Each drive wheel of a robotic mower turns on a fixed steel axle of 15 mm diameter, which must neither turn nor slide in the plastic chassis. These parts work in facing pairs, one above and one below the axle, and grip two flats on it, 12 mm apart and 24 mm long. With the axle's centre as datum, the chassis offers four bosses whose faces are 10 mm above it, at ±24 mm across the axle and ±6 mm along it, for 3.9 × 32 mm thread-forming screws from below. Two cheeks of the chassis stand just over 60 mm apart. The motor's reaction is 8 N m at its peak, and a shock of 230 N acts on the wheel 58.5 mm outboard of the clamp's middle. Splash water gets in. Four go into each mower, so 200,000 a year.

Plastic creeps, so the grip on the axle shouldn't depend on screws in the chassis. Steel clamps, drawn together by two M5 bolts of their own, hold the flats; the four long screws only fix the closed pair to the bosses.

Both halves are the same piece, 60 × 23.8 × 9.9 mm. A slot 15.2 mm wide leaves a 4 mm floor under the axle. With the backs 20 mm apart and the flats 12 mm, 0.2 mm is open between the halves before the bolts are tightened, so they squeeze the axle first. At 2.5 kN in each bolt the 4 mm floors bend until the halves' outer ends touch. The ends then take up to 0.4 kN each, and about 4.2 kN stays on the axle. An axle that tries to turn bears on opposite edges of its two flats, which are 9 mm wide, so 4,200 N × 9 mm = 38 N m resists turning, against 8 N m.

The shape has only flat levels and straight holes, which a press can form directly in sintered steel. At 200,000 a year that saves all milling. Bare sintered steel is porous and rusts in splash water, so each piece gets a zinc-flake coating of about 10 µm, put on without a plating bath, whose salts would stay in the pores. The coated slot is 15.18 mm wide, which still clears the 15 mm axle, and the 0.2 mm between the halves stays, because floors and ends grow alike. The width of 23.8 mm spreads the wheel's bending moment along nearly the whole flat.

The model, in build123d:

```python
"""Axle clamp. Two of these, bolted to each other, squeeze the axle's flats; z = 0 is the back."""

from build123d import *

CLAMP_SIZE = (60, 23.8, 9.9)  # all sizes are those before the zinc-flake coating, about 0.01 thick
CLAMP_HOLES = [(x, y) for x in (-24, 24) for y in (-6, 6)]
CLAMP_BOLTS = [(-12.5, 0), (12.5, 0)]
AXLE_D = 15
AXLE_FLATS = 12

long, wide, high = CLAMP_SIZE
with BuildPart() as part:
    with BuildSketch():
        RectangleRounded(long, wide, 3)
        with Locations(CLAMP_HOLES):
            Circle(2.25, mode=Mode.SUBTRACT)
        with Locations(CLAMP_BOLTS):
            Circle(2.75, mode=Mode.SUBTRACT)
    extrude(amount=high)
    with Locations((0, 0, 10 - AXLE_FLATS / 2)):
        Box(AXLE_D + 0.2, wide + 2, high, align=(Align.CENTER, Align.CENTER, Align.MIN), mode=Mode.SUBTRACT)

result = part.part
```
